As the lamp burns, up to 30 g of kerosene an hour leaves a font that is otherwise nearly closed. Air has to get in to replace it, and vapour has to go somewhere safe. Please design the passage.

With z = 0 at the burner's seat, it must start below the burner's floor (underside at z = -9.5) and end inside the dome round the flame. The dome's space begins at z = 13. The wick tube stands in the middle of the burner, with its flat front face 1.7 mm from the axis and its mouth, where the flame starts, at z = 34. Keep the passage's end below that mouth.

The floor, the wheel chamber's cover and the deck are sheet metal and can be pierced to suit. The joint in the floor must be tight against oil. Quantity: 50,000 a year.

Very little air is needed: 30 g/h is about 37 ml an hour. Through a 1.4 mm bore, 1.54 mm² in area, that moves at under 7 mm/s, so the flow does not set the size. I choose a stock size of drawn brass tube, 2 mm outside with a 0.3 mm wall, which is easy to saw and handle.

It is a plain straight length of 40 mm. Starting 1 mm below the floor, it ends at z = 29.5. That is well inside the dome, so vapour is led to the flame, but 4.5 mm below the wick tube's mouth.

Brass takes soft solder, so the joint in the floor can be made together with the wick tube's. After sawing, the pieces are tumbled to take off the burrs. A bent or flanged tube would do nothing more here.

The model, in OpenSCAD:

```openscad
// Vent. The origin is in the middle of its lower end, which stands 10.5 mm below the burner's seat
// and 2.7 mm in front of the burner's axis, so that the vent touches the wick tube's front face.

$fn = 96;

vent_d = 2;
vent_wall = 0.3;
vent_l = 40;

module vent() {
    linear_extrude(height = vent_l)
        difference() {
            circle(d = vent_d);
            circle(d = vent_d - 2 * vent_wall);
        }
}

vent();
```
